The upper deck of a research robot stands on two side walls. This is the right-hand one. Ten are needed a year.

Datum: robot's middle, on top of the lower deck; x forward, y as distance to the right, z up.

- Below: M4 threads under the deck at y = 164, x = -170, -60, 54, 104 and 153; driven from above.
- Above: a 3 mm deck lies at z = 148. Its M5 screws come from above at y = 126, x = -180, -70 and 140. No hand reaches beneath them.
- Inside: an electronics box reaches to y = 108. Its end walls take sideways sway. A cable grommet in its side, at x = -130, z = 103, must be reachable from outside.
- Outside: two stick-on cable clips, 19 mm square, at x = -178, z = 23 and 46. A moving track sweeps past beyond y = 216.
- Load: half of about 25 kg.
- Hands touch it.

The lower threads lie further out than the upper screws, so a Z section joins them without any extra bracket: foot outward, wall, lip inward. I cut it from 2 mm 5052 and bend it twice at a 2 mm radius.

The wall's outer face stands 140 mm from the middle. The foot runs out to 196, with five 4.5 mm holes that a key reaches from above, and stays 20 mm inside the moving track. The lip runs in to 114, clear of the electronics box. Its three holes are 6.4 mm, for pressed-in M5 nuts that need no holding.

Three round windows, two of 88 mm and one of 64, open the wall. The rear one gives access to the grommet and leaves the flat metal that the clips need. Between and beside the windows 124 mm of wall remain: 123 N on 248 mm² is 0.5 MPa. Bending counts for more, since the load comes in at y = 126 and leaves at 164: 123 N × 13 mm on the wall at the windows gives 19 MPa, and 123 N × 38 mm on the foot at its screws gives 21 MPa. 5052-H32 yields at about 190 MPa. The cut edges are broken by 0.3 mm and brushed, since hands go through the windows.

CAD program (CadQuery, mm):

```python
"""Cheek right. Here y points left, so the part lies at negative y."""

import cadquery as cq

HULL_Y = 168
HULL_TOP = 180
SIDE_T = 8
SIDE_MID = HULL_Y - SIDE_T / 2
DECK_T = 2
DECK_Z = HULL_TOP + DECK_T
CHEEK_SCREWS_X = (-170, -60, 54, 104, 153)
CHEEK_X, CHEEK_Y, CHEEK_T, CHEEK_TOP, CHEEK_FOOT_Y, CHEEK_LIP_Y = (-200, 164), 140, 2, 330, 196, 114
CHEEK_WINDOWS, WINDOW_Z = [(-110, 88), (26, 88), (122, 64)], 266
MID_SCREW_Y = 126
MID_SCREW_X = -180
UPPER_SCREWS_X = (-70, 140)
EDGE_BREAK, SMALL_HOLE = 0.3, 32  # on cut edges that a hand meets; holes up to this size are filled by a screw, nut, button or grommet, and stay square
CLINCH = {4: 5.4, 5: 6.4}  # holes for self-clinching nuts
CLEAR = {3: 3.4, 4: 4.5, 5: 5.5, 6: 6.6, 8: 9}


def length_of(span):
    return span[1] - span[0]


def make_cheek_right(edge=EDGE_BREAK):
    high, web = CHEEK_TOP - DECK_Z, CHEEK_Y - CHEEK_T
    bend = 2 * CHEEK_T  # outer radius; the inner one is CHEEK_T

    # Bent sheet: lip at the top, upright web, foot at the bottom
    part = (
        cq.Workplane("YZ", origin=(CHEEK_X[0], 0, 0))
        .moveTo(-CHEEK_LIP_Y, high)
        .lineTo(-CHEEK_Y + bend, high)
        .tangentArcPoint((-bend, -bend))
        .lineTo(-CHEEK_Y, 2 * CHEEK_T)
        .tangentArcPoint((-CHEEK_T, -CHEEK_T))
        .lineTo(-CHEEK_FOOT_Y, CHEEK_T)
        .lineTo(-CHEEK_FOOT_Y, 0)
        .lineTo(-web - bend, 0)
        .tangentArcPoint((bend, bend))
        .lineTo(-web, high - bend)
        .tangentArcPoint((CHEEK_T, CHEEK_T))
        .lineTo(-CHEEK_LIP_Y, high - CHEEK_T)
        .close()
        .extrude(length_of(CHEEK_X))
    )

    # Outline broken on both faces, but not across the thickness
    if edge:
        part = (
            part.faces("<X or >X or <Y or >Y")
            .edges()
            .filter(lambda e: e.Length() > CHEEK_T + 0.01)
            .chamfer(edge)
        )

    for x, d in CHEEK_WINDOWS:
        part = part.cut(
            cq.Workplane("XZ", origin=(0, -web, 0))
            .center(x, WINDOW_Z - DECK_Z)
            .circle(d / 2)
            .extrude(CHEEK_T)
        )
    if edge:
        part = (
            part.edges("%CIRCLE")
            .filter(lambda e: 2 * e.radius() > SMALL_HOLE)
            .chamfer(edge)
        )

    foot_holes = (
        cq.Workplane("XY")
        .pushPoints([(x, -SIDE_MID) for x in CHEEK_SCREWS_X])
        .circle(CLEAR[4] / 2)
        .extrude(CHEEK_T)
    )
    lip_holes = (
        cq.Workplane("XY", origin=(0, 0, high - CHEEK_T))
        .pushPoints([(x, -MID_SCREW_Y) for x in (MID_SCREW_X, *UPPER_SCREWS_X)])
        .circle(CLINCH[5] / 2)
        .extrude(CHEEK_T)
    )
    return part.cut(foot_holes).cut(lip_holes)


result = make_cheek_right()
```
